The right flank of a toy boat needs a swept, removable cover from its bow to behind the cockpit, 60,000 a year, that sees only handling and sun. Taking rearward, up and outward in mm from the hull's middle between its crank axes, the hull offers two 2.5 mm sockets, 4 mm deep, with their mouths at (−26, 10.3, 21.5) and (4, 20.1, 18), and a 13.6 mm bearing boss at (−25, 0) stands out to 29.3, which the cover must pass round. A crank sweeps a 9.3 mm radius about that boss from 31.5 outward, so the cover stays inside 31.

The crank sets the height. The cover is a patch of a sphere of 105 mm radius whose crown stands 29.3 mm out, 2.2 mm short of the crank's sweep.

It is moulded in ABS with a 1.3 mm skin. A rim 1.1 mm wide turns inward to 2.9 mm below the surface; it stiffens the long, narrow band and hides the skin's thin edge. It does not close the gap to the hull: beside the two pegs it ends about 2 and 8 mm outward of the sockets' mouths. The outer edge is rounded by 0.7 mm for handling.

An arch of 7 mm radius clears the bearing boss by 0.2 mm and has a border 1.7 mm wide, sunk by 0.3. Two knurled pegs, 0.2 mm tight, hold the cover without tools. They stand on posts about 4.6 and 10.3 mm long, because the sockets lie at different depths under the curved skin. All pegs point inward, along the mould's draw.

CAD program (CadQuery, mm):

```python
"""Right fairing, from the hull's middle between its crank axes. It is drawn as the left one, with x rearward, y up and z outward, then mirrored, so x points forward in the result."""

import math
import cadquery as cq

DRAFT = 1
WALL = 1.1
PEG = 2.5
PEG_L = 3.2
CRUSH = 0.2  # a push fit is so tight over its knurl or ribs, whose crests yield and leave about 15 MPa in the boss
FLUTE = 0.25
PLAY = 0.2  # running fits
ENGRAVED = 0.3  # depth of dimples and grooves
WHEELBASE = 50
COAMING_X = (14.6, 18)
BOSS_D = 13.6
FAIRING_PEGS = [((-26, 10.3), 21.5), ((4, 20.1), COAMING_X[1])]  # place and height of each seat
FAIRING_BALL = (105, (-5, 20), 29.3)
FAIRING = [(-47, 13, 4), (-38.3, -3.5, 2.5), (-30, -3.8, 0), (-22, 1.8, 0), (-8, 1.8, 1.5), (-9.8, 12, 3), (10, 18.7, 30), (23.5, 26, 6), (21.5, 35, 10), (17.5, 42.8, 1), (15.7, 42.5, 1), (10, 33, 16)]
SKIN, RIM_DEPTH = 1.3, 2.9
FAIRING_DIMPLE = ((-35.3, 12.6), 8.5, 3.6, 16)
ARCH_LIP = 1.7  # the sunk border of the arch


def polar(r, angle, about=(0, 0)):
    return (about[0] + r * math.cos(math.radians(angle)), about[1] + r * math.sin(math.radians(angle)))


def bearing(a, b):
    return math.degrees(math.atan2(b[1] - a[1], b[0] - a[0]))


def both(place):
    return [(-place[0], place[1]), place]


def height(form, at):
    """How high a ball stands over a place."""
    radius, centre, crown = form
    return crown - radius + math.sqrt(radius**2 - math.dist(centre, at) ** 2)


AXLES = both((WHEELBASE / 2, 0))


def outline(corners, inset=0.0):
    """A polygon with rounded corners, moved inward by inset."""
    area = sum(a[0] * b[1] - b[0] * a[1] for a, b in zip(corners, corners[1:] + corners[:1]))
    corners = corners if area > 0 else corners[::-1]
    points, radii = [], []
    for before, here, after in zip(corners[-1:] + corners, corners, corners[1:] + corners[:1]):
        turn = (bearing(here, after) - bearing(before, here) + 180) % 360 - 180
        points.append(cq.Vector(*polar(inset / math.cos(math.radians(turn / 2)), bearing(before, here) + turn / 2 + 90, here)))
        radii.append(max(here[2] - math.copysign(1, turn) * inset, 0) if here[2] else 0)
    face = cq.Face.makeFromWires(cq.Wire.makePolygon(points, close=True))
    for point, radius in zip(points, radii):
        if radius > 0.15:
            corner = min(face.Vertices(), key=lambda v: (v.Center() - point).Length)
            face = face.fillet2D(radius, [corner])
    return face


def ball(form, sink=0.0):
    """The sphere of that form, lowered by sink."""
    radius, centre, crown = form
    return (
        cq.Workplane("XY")
        .sphere(radius)
        .rotate((0, 0, 0), (0, 1, 0), 90)
        .translate((*centre, crown - sink - radius))
    )


def dimple(form, at, length, width, turn=0):
    """What an oval dimple takes out of a ball's face."""
    return (
        cq.Workplane("XY")
        .center(*at)
        .slot2D(length, width, turn)
        .extrude(form[2] + 1)
        .cut(ball(form, ENGRAVED))
    )


def peg(post, diameter=PEG, length=PEG_L, crests=6, crush=CRUSH):
    """A straight-knurled peg with a lead-in that points down from z = 0, under a post of that length."""
    radii = ((diameter + crush) / 2, diameter / 2 - FLUTE)
    lead_in = (
        cq.Workplane("XZ")
        .polyline([(0, -length), (radii[1] - 0.05, -length), (radii[1] + 0.95, 1 - length), (radii[1] + 0.95, 0), (0, 0)])
        .close()
        .revolve(360, (0, 0), (0, 1))
    )
    return (
        cq.Workplane("XY")
        .polyline([polar(radii[k % 2], k * 180 / crests) for k in range(2 * crests)])
        .close()
        .extrude(-length)
        .intersect(lead_in)
        .union(cq.Workplane("XY").circle((diameter + 1.2) / 2).extrude(post, taper=-DRAFT))
    )


def fairing_band(depth, inset=0.0):
    """The swept band, with an arch over the front bearing boss."""
    band = cq.Solid.extrudeLinear(outline(FAIRING, inset), cq.Vector(0, 0, depth))
    arch = cq.Workplane("XY").center(*AXLES[0]).circle(BOSS_D / 2 + PLAY + inset).extrude(depth)
    return cq.Workplane(obj=band).cut(arch)


def rimmed_shell(body, inner_body, form, edge):
    """A patch of a ball with a rounded edge and a rim turned inward."""
    room = inner_body.intersect(ball(form, SKIN))
    return (
        body.intersect(ball(form))
        .faces("%SPHERE")
        .edges()
        .fillet(edge)
        .cut(ball(form, RIM_DEPTH))
        .cut(room)
    )


def make_left_fairing():
    depth = FAIRING_BALL[2] + 1
    lip = (
        cq.Workplane("XY")
        .center(*AXLES[0])
        .circle(BOSS_D / 2 + PLAY + ARCH_LIP)
        .extrude(depth)
        .cut(ball(FAIRING_BALL, ENGRAVED))
    )
    fairing = (
        rimmed_shell(fairing_band(depth), fairing_band(depth, WALL), FAIRING_BALL, 0.7)
        .cut(dimple(FAIRING_BALL, *FAIRING_DIMPLE))
        .cut(lip)
    )
    for at, z in FAIRING_PEGS:
        fairing = fairing.union(peg(height(FAIRING_BALL, at) - SKIN / 2 - z).translate((*at, z)))
    return fairing


left = make_left_fairing()

result = left.mirror("YZ")
```
